- Purpose: the resistance of one element in a grounding resistor, 55.4 ohms, carrying 2.5 A for days on end.
- It lies in a helical groove in a porcelain core: ten turns at 12.5 mm pitch, 5.5 mm groove radius, groove centre line on a 40 mm circle, floor on 29 mm.
- Each end is welded to a stainless band round the core. The bands are 12.7 mm wide, 33.4 mm outside, and centred 75.75 mm either side of mid-length.
- Rise at most 375 K in air at 40 °C, with hot neighbours.
- The wire grows when hot and must not go slack or short its own turns.
- 4,800 a year.

346 W has to leave the wire's own surface, and I aim for under 0.9 W/cm². Round iron-chromium-aluminium wire of 0.75 mm, at 1.39 ohm·mm²/m, needs about 17.6 m for 55.4 ohms. Its surface is 415 cm², so the load is 0.83 W/cm².

That length fits as 548 loops, 11 mm across to suit the groove. On the inside of the wraps the loops are 1.7 mm apart, centre to centre, which leaves about 1 mm of air. The loops also take up growth, as a straight wire couldn't.

It is one unbroken wire, so the only joints are the two welds. Each tail leaves the outside of its last loop, drops to the band within 11 mm along the core, and lies flat for 6 mm to be welded. The rise still needs a heat run.

The model, in build123d:

```python
"""Coil 55R."""

from functools import cache
from math import pi
from build123d import *

NECK_D = 31
ROOT_D = 29
WRAP_PITCH = 12.5
WRAPS = 10
LOOP_D = 11  # over the wire, the same for all five coils, so each gauge needs its own, smaller mandrel
TAIL_L, TAIL_RUN, WELD_LAP = 21, 11, 6
WRAP_R = (ROOT_D + LOOP_D) / 2
WIRE_SIDES, WIRE_CORNER = 6, 0.55
COILS = {  # loops, wire, and deg C between two hot neighbours in air of 40 C
    "Coil 55R": (548, 0.75, 410),  # 55.4 ohms, 2.5 A, 346 W
    "Coil 46R": (336, 0.65, 300),  # 46.2 ohms, 2 A, 185 W
    "Coil 23R": (292, 0.85, 320),  # 23.1 ohms, 3 A, 208 W
    "Coil 14R": (244, 1.0, 340),  # 13.9 ohms, 4 A, 222 W
    "Coil 9R": (239, 1.2, 350)}  # 9.2 ohms, 5 A, 231 W
BAND_T = 1.2


def coil_path(name, tails_down):
    """An element's one unbroken wire: loops along the groove between two tails, which are straight until bent down onto the bands."""
    loops, wire, _ = COILS[name]
    loop_r, straight = LOOP_D / 2 - WIRE_CORNER * wire, WELD_LAP if tails_down else TAIL_L
    points = [Vector(WRAP_R + loop_r * (-1) ** k, 0, WRAPS * WRAP_PITCH * (k - loops) / (2 * loops))
              .rotate(Axis.Z, WRAPS * 180 * k / loops) for k in range(2 * loops + 1)]
    heading = Vector(0, -WRAP_PITCH, 2 * pi * WRAP_R).normalized()
    if tails_down:
        drop, run = Vector(NECK_D / 2 + BAND_T + WIRE_CORNER * wire - WRAP_R - loop_r, 0, 0), heading * TAIL_RUN
        points = [points[0] + drop - run, points[0] + (drop - run) / 2, *points, points[-1] + (drop + run) / 2, points[-1] + drop + run]
    path = [Edge.make_line(points[0] - heading * straight, points[0])]
    for a, b in zip(points, points[1:]):
        path.append(Edge.make_tangent_arc(a, path[-1] % 1, b))
    return path + [Edge.make_line(points[-1], points[-1] + path[-1] % 1 * straight)]


@cache
def make_coil(name, tails_down=True):
    path = coil_path(name, tails_down)
    with BuildPart() as coil:
        with BuildSketch(Plane(path[0] @ 0, x_dir=(1, 0, 0), z_dir=path[0] % 0)):
            RegularPolygon(WIRE_CORNER * COILS[name][1], WIRE_SIDES)
        sweep(path=Wire(path), clean=False)
    return coil.part


result = make_coil('Coil 55R')
```
